The forearm of a robot arm rolls about its own length. This part carries the forearm's tube on the roll reducer.

Datum: the plane on which a fixed face seal runs, measured along the forearm.
- The seal's lip reaches 74 mm diameter.
- The reducer's fixed body, 62 mm in diameter, reaches 7.5 mm past the plane. Its output flange is 44 mm across, with its face at 13.5 mm and eight M4 threads on a 33 mm circle.
- A ring encoder, 57 mm in diameter, lies round the output flange and takes the room from 7.5 to 12 mm.
- The tube is an aluminium extrusion and starts at 22 mm. It is 60 × 62 mm outside with 3 mm walls and corners chamfered by 9 mm. Each of the two faces 60 mm apart has two holes for M4 countersunk screws, 14 mm from its end and 14 mm either side of the middle.
- Cables pass on the axis through a guide tube of under 10 mm.
- Peak loads: 70 Nm in roll, 120 Nm in bending.
- Rain and hosing. 60 a year.

Round at one end and eight-sided at the other, this part is turned from 7075-T6 bar and then milled.

The round end is 76 mm in diameter, so the seal's lip has a full face to run on. A 63 mm bore 12 mm deep reaches over the reducer's body with 0.5 mm all round, which keeps the joint short. At its floor a recess centres the output flange. Eight M4 screws clamp 6 mm of metal, and at 70 Nm each takes 70 / (8 × 0.0165) = 530 N across its axis.

The tube slides over a spigot 28 mm long. It is octagonal and 0.1 mm a side smaller than the bore, so the shape itself resists turning. An extruded bore varies by more than that, so the spigot is milled to suit each batch of tubes. Four M4 threads hold the tube lengthwise. Water could creep in round the spigot and through these threads, which break into its bore, so the tube is bedded in liquid gasket and the screws go in with thread locker. A 42 mm bore in the spigot lets the flange screws in and saves weight, and 14 mm remains through the floor for cables.

Two milled facets lead the round flange down to the tube's sides.

The part in build123d (millimetres):

```python
"""Roll collar. z runs along the forearm toward its tube; the seal's plane, the brief's datum, is z = 176. The tube's faces 60 apart look along x."""

import math
from collections import namedtuple
from build123d import *

CLEAR = {2: 2.4, 2.5: 2.9, 3: 3.4, 4: 4.5, 5: 5.5, 6: 6.6, 8: 9}
COUNTERBORE = {2: 4.3, 2.5: 5.1, 3: 6.2, 4: 7.6, 5: 9.5, 6: 11}
SLIP = 0.04
Gear = namedtuple("Gear", "d length flange pilot shaft bore reach wall ring_pcd ring_m ring_n out_pcd out_m out_n ratio grams")
GEAR = {  # hollow-shaft strain wave cartridges; z = 0 is the mounting face, the output looks to +z
    32: Gear(112, 54, 80, 60, 25, 17, 26, 10, 100, 5, 12, 64, 6, 12, 160, 2700),
    25: Gear(90, 47, 66, 50, 30, 22, 26, 10, 80, 4, 12, 54, 5, 12, 160, 1400),
    20: Gear(70, 42, 50, 36, 17, 11, 17.5, 7, 61, 3, 16, 38, 4, 12, 160, 780),
    17: Gear(62, 39, 44, 32, 15, 10, 17.5, 7, 53, 3, 12, 33, 4, 8, 120, 560),
    14: Gear(52, 24, 36, 26, 12, 8, 16, 7, 44, 2.5, 8, 26, 4, 4, 100, 290),
}
FLANGE_SEAT = 1.5
GEAR_ROOM = 1
Rotor = namedtuple("Rotor", "gear seat start brake bearing bore outside wide disc")
ROTOR = {"Roll": Rotor(17, 150.5, 101, 108, 61704, 20, 27, 4, (48, 10, 2)),  # the gear's seat, the shaft's end and the brake's back along the link; the disc: across, from the brake's back, thick
         "Hand": Rotor(14, 77.5, 43.5, 47, 61702, 15, 21, 4, (40, 7, 1.2))}
TUBE_WALL = 3
ROLL_SEAT = ROTOR["Roll"].seat
COLLAR_X, COLLAR_FLANGE = 176, ROLL_SEAT + GEAR[17].length - FLANGE_SEAT
FORE_TUBE = (60, 62, 9)
FORE_START = 198
FORE_SPIGOT = 28
XY = Plane.XY
YZ = Plane.YZ
ORIGIN = [(0, 0)]


def polar(radius, angle, centre=(0, 0)):
    return centre[0] + radius * math.cos(math.radians(angle)), centre[1] + radius * math.sin(math.radians(angle))


def circle_of(pcd, count, first=0, centre=(0, 0)):
    return [polar(pcd / 2, first + 360 * k / count, centre) for k in range(count)]


def outline(*corners):
    """A face through corners (x, y); a third number rounds the corner, or chamfers it if negative."""
    points, runs = [Vector(*c[:2]) for c in corners], []
    for k, corner in enumerate(corners):
        here, size = points[k], corner[2] if len(corner) > 2 else 0
        back, on = (points[k - 1] - here).normalized(), (points[(k + 1) % len(points)] - here).normalized()
        half = math.radians(back.get_angle(on)) / 2
        leg = size / math.tan(half) if size > 0 else -size
        crown = [here + (back + on).normalized() * (size / math.sin(half) - size)] if size > 0 else []
        runs.append([here + back * leg, *crown, here + on * leg] if size else [here])
    edges = []
    for run, following in zip(runs, runs[1:] + runs[:1]):
        if len(run) > 1:
            edges.append(Edge.make_three_point_arc(*run) if len(run) == 3 else Edge.make_line(*run))
        if (following[0] - run[-1]).length > 1e-6:
            edges.append(Edge.make_line(run[-1], following[0]))
    return Face(Wire(edges))


def rectangle(x0, x1, y0, y1, corner=0):
    return outline((x0, y0, corner), (x1, y0, corner), (x1, y1, corner), (x0, y1, corner))


def centred(wide, high, corner=0, at=(0, 0)):
    return rectangle(at[0] - wide / 2, at[0] + wide / 2, at[1] - high / 2, at[1] + high / 2, corner)


def disc(d, at=(0, 0)):
    return Face(Wire.make_circle(d / 2, Plane(origin=(*at, 0))))


def octagon(size, inset=0):
    high, wide, corner = size
    return centred(high - 2 * inset, wide - 2 * inset, -(corner - inset * (2 - math.sqrt(2))))


def pad(faces, start, end, on=XY, mode=Mode.ADD):
    """Extrudes one face or several from one height on a plane to another."""
    faces = faces if isinstance(faces, list) else [faces]
    extrude([on.offset(start) * face for face in faces], amount=abs(end - start), dir=on.z_dir * math.copysign(1, end - start), mode=mode)


def pocket(faces, start, end, on=XY):
    pad(faces, start, end, on, Mode.SUBTRACT)


def turn(*profile, on=XY, at=(0, 0), mode=Mode.ADD):
    """Revolves corners (radius, height) about the normal of a plane."""
    centre = on.from_local_coords((*at, 0))
    revolve(Plane(centre, on.x_dir, -on.y_dir) * outline(*profile), Axis(centre, on.z_dir), mode=mode)


def holes(points, d, start, end, on=XY):
    pocket([disc(d, at) for at in points], start, end, on)


def counterbored(points, m, face, seat, end, on=XY):
    holes(points, COUNTERBORE[m], face, seat, on)
    holes(points, CLEAR[m], seat, end, on)


def seat(d, face, floor, on=XY, at=(0, 0), lead=0.5):
    """A bore with a lead-in chamfer."""
    way = math.copysign(lead, floor - face)
    turn((0, face), (d / 2 + lead, face), (d / 2, face + way), (d / 2, floor), (0, floor), on=on, at=at, mode=Mode.SUBTRACT)


def rim_at(part, height, on=XY):
    """The outer edges of the largest flat face at that height."""
    level = on.offset(height)
    faces = [f for f in part.faces().filter_by(GeomType.PLANE) if abs(abs(f.normal_at().dot(level.z_dir)) - 1) < 1e-6 and abs(level.to_local_coords(f.center()).Z) < 1e-4]
    return max(faces, key=lambda f: f.area).outer_wire().edges()


def flange_points(size, centre=(0, 0)):
    gear = GEAR[size]
    return circle_of(gear.out_pcd, gear.out_n, 180 / gear.out_n, centre)


def flange_mount(size, face, way, thick, back, on=XY, at=(0, 0)):
    """Recess and counterbored holes for a gear unit's output flange; the link lies the given way from face."""
    gear = GEAR[size]
    seat(gear.flange + SLIP, face, face + way * FLANGE_SEAT, on, at)
    counterbored(flange_points(size, at), gear.out_m, back, face + way * (FLANGE_SEAT + thick), face, on)


end = FORE_START + FORE_SPIGOT
with BuildPart() as collar:
    turn((7, COLLAR_X), (38, COLLAR_X, -0.5), (38, FORE_START, -0.5), (7, FORE_START))
    pocket([outline((s * FORE_TUBE[1] / 2, FORE_START), (s * 39, FORE_START - 10), (s * 39, FORE_START)) for s in (1, -1)], -38, 38, YZ)
    pad(octagon(FORE_TUBE, TUBE_WALL + 0.1), FORE_START, end)
    chamfer(rim_at(collar, end), 1)
    holes(ORIGIN, 42, COLLAR_FLANGE + 12, end)
    holes(ORIGIN, 14, COLLAR_X, end)
    seat(GEAR[17].d + GEAR_ROOM, COLLAR_X, COLLAR_FLANGE)
    flange_mount(17, COLLAR_FLANGE, 1, 6, COLLAR_FLANGE + 12)
    for side in (1, -1):
        holes([(y, FORE_START + 14) for y in (-14, 14)], 4, side * 28, side * 12, YZ)

result = collar.part
```
